Two stiff solar panels, each 4.5 mm thick and 522.5 mm high, fold back to back with 4.5 mm left between their backs, and this piece covers the joint on the sunlit side, where it lies on the outside of the bend. It may cover the panels' bare rims, but the cells begin 14.75 mm from each panel's edge, and a binding, sewn on afterwards, laps 8 mm onto the face at top and bottom. Two insulated power wires, 1.5 mm thick, cross the joint behind the panels' boards; seen from the sunlit side, they slant through the left rim between 30 and 70 mm below the panels' top edges, and through the right rim between 90 and 135 mm below. It must lie flat when the panels are open, follow daily folding in sun and rain, and share up to 60 N with the cloth behind the joint; the open gap between the panels is yours to set, and 20,000 are needed a year.

Folded, the two sunlit faces are 4.5 + 4.5 + 4.5 = 13.5 mm apart, and the cover has to reach round both edges. I set the open gap at 20 mm, which leaves 6.5 mm of slack for the turns.

Woven polyester tape, 0.5 mm thick, bends freely and can be sewn straight through the rims, except where the two wires cross them. There the seams must skip the wires, at marks on the tape, or the needle could pierce their insulation and short them. The marks are printed on the tape's sunlit face, measured from its top end: at 30 and 70 mm on the left edge, and at 90 and 135 mm on the right. Each seam stops at its first mark and starts again at its second. The tape laps each panel by 8 mm, so it is 36 mm wide and stays 6.75 mm clear of the cells. A length of 506.5 mm would only fill the face between the top and bottom bindings, and leave its cut ends loose to fray. So it is 506.5 + 2 x 8 = 522.5 mm long, as high as the panels, and is sewn on before the bindings, which catch 8 mm of it at each end and rise 0.5 mm over it.

Even if the 506.5 mm between the bindings took the whole 60 N, the stress would be 60 / (506.5 x 0.5) = 0.24 MPa, so the stitching matters more than the tape. It needs no shaping and is simply cut to length and marked for the wires.

The part in CadQuery (millimetres):

```python
"""Wide fold."""

import cadquery as cq

HEIGHT = 528
CLOTH = 0.5
FOAM = 1.5
BOARD_T = 1.2
EVA = 0.55
FILM = 0.2
Z_BOARD = CLOTH + FOAM
Z_MELT = Z_BOARD + BOARD_T + EVA
COVER = Z_MELT + EVA + FILM
EDGE_R = COVER / 2 + CLOTH
PANEL_H = HEIGHT - 2 * EDGE_R
LAP = 8  # binding and fold tapes over the laminate's rim
WIDE_GAP = 20
width = WIDE_GAP + 2 * LAP
length = PANEL_H  # the bindings catch LAP of it at each end
thickness = CLOTH
# Printed marks where the seams skip the wires, from the top end (+y): 30 and 70 on the left edge, 90 and 135 on the right

result = cq.Workplane("XY").rect(width, length).extrude(thickness)
```
